Each driven wheel of a 180 kg greenhouse robot turns on its own axle, and this part carries that axle's bearings. We need 200 a year.

Datum: the outer face of the chassis plate, z outward along the axle. The plate is 4 mm thick, with a 60.4 mm hole and four 9 mm holes on a 94 mm circle. M8 threads in the gearhead lie straight behind it, so nothing may pass z = -4.

Two 25 x 47 x 12 bearings start at z = 0 and z = 42; a spacer sets their inner rings 30 mm apart. Warm-up mustn't preload them. A 32 x 47 x 7 lip seal sits at z = 55 to 62. The turning wheel hub begins at z = 66.

The tyre's middle is at z = 107 and its radius is 175 mm. It carries 461 N, plus 300 N sideways at the ground in a turn. Expect wet soil.

The wheel hangs well outside its bearings. The tilting moment at the plate is 461 x 0.107 + 300 x 0.175 = 102 N m. Four M8 screws take it: their two rows are 66 mm apart, so each sees about 0.8 kN. They pass through a flange 114 mm across and 10 thick.

All surfaces but the screw holes are round about one axis, so the part is turned from 6061 bar and then drilled. Anodising protects it from wet soil.

A 3 mm pilot of 60 mm centres it in the plate and stops short of the gearhead. The barrel is 62 mm across, which leaves 7.5 mm of wall round the 47 mm seats. It ends at z = 62, flush with the seal and 4 mm before the hub.

The bore narrows to 41 mm between the bearings. Those shoulders are 29.8 mm apart and the inner rings 30, so the axle has 0.2 mm of end float and heat can't load the bearings.

The model, in CadQuery:

```python
"""Axle housing."""

import cadquery as cq

CLEAR = {3: 3.4, 4: 4.5, 5: 5.5, 6: 6.6, 8: 9, 10: 11}
SEAT = 0.005
AXLE_BEARING, AXLE_SEATS, AXLE_FLOAT = (25, 47, 12), (0, 42), 0.1  # 6005; each outer ring stands clear of its shoulder
HOUSING_LENGTH, HOUSING_FLANGE_R, HOUSING_FLANGE, HOUSING_R, HOUSING_PILOT_R = 62, 57, 10, 31, 30
GEARHEAD_BOLT_R = 47

SEAT_R, SHOULDER_ZS = AXLE_BEARING[1] / 2 + SEAT, (AXLE_BEARING[2] + AXLE_FLOAT, AXLE_SEATS[1] - AXLE_FLOAT)
AXLE_HOUSING = [(SEAT_R, HOUSING_LENGTH), (HOUSING_R, HOUSING_LENGTH), (HOUSING_R, HOUSING_FLANGE), (HOUSING_FLANGE_R, HOUSING_FLANGE),
                (HOUSING_FLANGE_R, 0), (HOUSING_PILOT_R, 0), (HOUSING_PILOT_R, -3), (SEAT_R, -3), (SEAT_R, SHOULDER_ZS[0]),
                (SEAT_R - 3, SHOULDER_ZS[0]), (SEAT_R - 3, SHOULDER_ZS[1]), (SEAT_R, SHOULDER_ZS[1])]

INNERMOST, OUTERMOST = cq.selectors.RadiusNthSelector(0), cq.selectors.RadiusNthSelector(-1)

housing = (
    cq.Workplane("XZ")
    .polyline(AXLE_HOUSING)
    .close()
    .revolve(360, (0, 0, 0), (0, 1, 0))
    # pilot end
    .faces("<Z").edges().chamfer(0.5)
    # far end
    .faces(">Z").edges(INNERMOST).chamfer(0.5)
    .faces(">Z").edges(OUTERMOST).chamfer(1)
    # flange rim
    .edges(OUTERMOST).edges(">Z").chamfer(1)
    .edges(OUTERMOST).edges("<Z").chamfer(0.5)
)

gearhead_bolts = (
    cq.Workplane("XY")
    .polarArray(GEARHEAD_BOLT_R, 45, 360, 4)
    .circle(CLEAR[8] / 2)
    .extrude(HOUSING_FLANGE)
)

result = housing.cut(gearhead_bolts)
```
